The moving spindle of a small gas valve, one for each of 500 ovens a year. Turning it by hand must take the valve from shut to full flow within four turns, and nobody should be able to screw it out by accident.

Positions are from the shoulder of the brass body, plus toward the user:
- seat: 60 degree cone, 3.2 mm orifice, widening to 4 mm at -18
- plain bore of 6.25 mm from -18 to -8; gas leaves it to the side at -12
- thread M7 x 0.75 from -8 to +5
- packing washer, fixed, underside at +5, then PTFE packing and a gland up to +14.5, all 5 mm in the bore
- knob bush, bore 5 mm, from +21 to +33, with an M4 set screw at +27

Closing torque is 0.3 N m. Solvent vapours and vacuum reach it as far as the packing.

Stainless 303 turns cleanly, resists the vapours, and is harder than the brass seat, so the needle keeps its shape. The stem is turned in two chuckings.

The tip is a 60 degree cone on a 4.4 mm needle, matching the seat. A 3.2 mm orifice is fully open after about 1.7 mm of lift. Four turns of 0.75 mm give 3 mm. The needle leaves 15 mm² round it in the bore, against 8 mm² in the orifice, so it doesn't throttle the gas.

The M7 thread runs from -6 to +2 when shut. Its front shoulder rises those 3 mm and meets the packing washer. That stops the stem at four turns and keeps it in the body.

The shank is 4.95 mm, to slide in 5 mm rings. Its end tapers over 0.8 mm so that it doesn't cut the packing during assembly. It ends at 32.5 mm, with a flat 1 mm deep and 10 mm long under the set screw.

CAD program (build123d, mm):

```python
"""Vent stem."""

from dataclasses import dataclass
from math import radians, tan
from build123d import *

Y = Vector(0, 1, 0)
Z = Vector(0, 0, 1)
RUNNING = 0.05
DEPTH = 388
BOTTOM_Z = 8
CONSOLE_Y, CONSOLE_Z = -38, 161
PANEL_Z = (BOTTOM_Z + CONSOLE_Z) / 2
VALVE_X = 147
SOCKET = 8
FITTING_ARM = 24
TUBE_STOP = FITTING_ARM - SOCKET  # from a fitting's middle to the end of its tube
CONNECTOR_REACH = 20
THREAD_CHAMFER = 0.7
VALVE_TURNS = 4
SEAT_WIDTH, SEAT_ANGLE = 0.4, 60
OUTLET_WALL = 4.5  # between the seat and the end port
WASHER_T = 1.5
PACKING_LENGTH = 4
GLAND_LENGTH = 4
SEAL_LEAD = (0.3, 0.8)  # depth and length of the slopes that the packing passes
KNOB_SEAT, BUSH_LENGTH, FLAT, FLAT_LENGTH = 21, 12, 1, 10
SHAFT_REACH = BUSH_LENGTH - 0.5
STEM_TOP = KNOB_SEAT + SHAFT_REACH


@dataclass(frozen=True)
class GasLine:
    """A gas line: its tube, fittings and angle needle valve."""
    z: float
    tube: float
    wall: float
    bend: float
    nose: float  # compression thread, 20 to the inch
    nut: float  # across flats
    block: float  # square of the elbows
    pipe: tuple  # ISO 7-1 thread of the valve's ports: diameter, pitch, tap drill
    pipe_reach: float  # of a taper fitting that is pulled up; one at its limit goes a turn further
    pipe_tapped: float  # to the tap's tip, which leads the full thread by two turns
    pipe_drilled: float
    side_port: float  # behind the valve's shoulder
    outlet: float  # across the round end, which leaves room for a spanner on the elbow's nut
    elbow_reach: float  # from the valve's side to the middle of its elbow
    body: float  # across flats
    seat: float  # behind the valve's shoulder
    bonnet: float
    bonnet_nut: float  # across flats
    bonnet_length: float
    packing: float
    wave: float  # across the wave washer that keeps the packing loaded
    stem: float
    thread: tuple
    thread_end: float  # of the shut stem, behind the valve's shoulder
    needle: float
    orifice: float
    bush: float
    hub: float
    knob: float
    rim: float  # height of the knob's widest line

    @property
    def bore(self):
        return self.tube - 2 * self.wall

    @property
    def length(self):
        """Of the body, behind its shoulder."""
        return self.hexagon + self.pipe_drilled

    @property
    def hexagon(self):
        """Its length."""
        return self.seat + OUTLET_WALL

    @property
    def side_mouth(self):
        return 0, self.body / 2, -self.side_port

    @property
    def ports(self):
        """The mouth of each pipe thread, and the way in."""
        return (self.side_mouth, -Y), ((0, 0, -self.length), Z)

    @property
    def ledge(self):
        """Where the packing washer lies, over the valve's shoulder."""
        return self.bonnet_length - 8

    @property
    def gland_top(self):
        return self.ledge + WASHER_T + PACKING_LENGTH + GLAND_LENGTH

    @property
    def stem_shoulder(self):
        return self.ledge - VALVE_TURNS * self.thread[1]

    @property
    def shank(self):
        """The stem's own diameter, in rings that are reamed to its nominal one."""
        return self.stem - RUNNING

    @property
    def skirt(self):
        """The depth of the packing nut."""
        return self.bonnet_length - 3.5

    @property
    def crown_hole(self):
        return self.stem + 0.5

    def on_cone(self, r):
        """The point (r, z) of the cone that seat and needle share."""
        return r, (r - self.orifice / 2 - SEAT_WIDTH) / tan(radians(SEAT_ANGLE / 2)) - self.seat

    @property
    def elbow(self):
        return Vector(VALVE_X - self.body / 2 - self.elbow_reach, CONSOLE_Y + self.side_port, self.z)

    @property
    def elbow_socket(self):
        return self.elbow + Y * TUBE_STOP

    @property
    def mouth(self):
        return Vector(VALVE_X, CONSOLE_Y + self.length + CONNECTOR_REACH, self.z)

    @property
    def stub_length(self):
        return DEPTH + STUB - self.mouth.Y + SOCKET


VENT = GasLine(z=PANEL_Z + 39, tube=6.35, wall=0.9, bend=15, nose=11.11, nut=14, block=13, pipe=(9.73, 0.907, 8.8),
               pipe_reach=6.5, pipe_tapped=9.5, pipe_drilled=11.5, side_port=12, outlet=18,
               elbow_reach=12, body=27, seat=18, bonnet=12, bonnet_nut=16, bonnet_length=13, packing=8.5, wave=10,
               stem=5, thread=(7, 0.75), thread_end=6, needle=4.4, orifice=3.2, bush=13, hub=19, knob=36, rim=18)
STUB = 45


def block(wide, high, z0, z1, mode=Mode.ADD, at=((0, 0),)):
    with Locations(*[(x, y, (z0 + z1) / 2) for x, y in at]):
        Box(wide, high, z1 - z0, mode=mode)


def outline(*corners):
    """A face through corners (u, v), or (u, v, radius) where one is rounded."""
    turning = sum(a[0] * b[1] - b[0] * a[1] for a, b in zip(corners, corners[1:] + corners[:1]))
    with BuildSketch() as face:
        Polygon(*[c[:2] for c in (corners if turning > 0 else corners[::-1])], align=None)
        for u, v, radius in (c for c in corners if len(c) == 3):
            fillet(face.vertices().sort_by_distance((u, v, 0))[0], radius)
    return face.sketch


def turned(*corners, mode=Mode.ADD):
    """Revolves the profile (r, z) about z."""
    revolve(Plane.XZ * outline(*corners), Axis.Z, mode=mode)


def needle_profile(line):
    """(r, z) from the stem's tip to the end of its thread."""
    r, needle, reach = line.thread[0] / 2, line.needle / 2, line.orifice / 2
    tip = line.orifice / 2 + SEAT_WIDTH - reach * tan(radians(SEAT_ANGLE / 2))
    return [line.on_cone(tip), line.on_cone(needle), (needle, -line.thread_end), (r - THREAD_CHAMFER, -line.thread_end),
            (r, THREAD_CHAMFER - line.thread_end), (r, line.stem_shoulder)]


def shank_profile(line):
    """(r, z) from the stem's top to its shoulder."""
    r, (drop, lead) = line.shank / 2, SEAL_LEAD
    return [(r - drop, STEM_TOP), (r, STEM_TOP - lead), (r, line.stem_shoulder)]


line = VENT

needle = needle_profile(line)
with BuildPart() as stem:
    turned((0, needle[0][1]), *needle, *shank_profile(line)[::-1], (0, STEM_TOP))
    block(2 * FLAT, line.stem, STEM_TOP - FLAT_LENGTH, STEM_TOP, Mode.SUBTRACT, [(-line.stem / 2, 0)])

result = stem.part
```
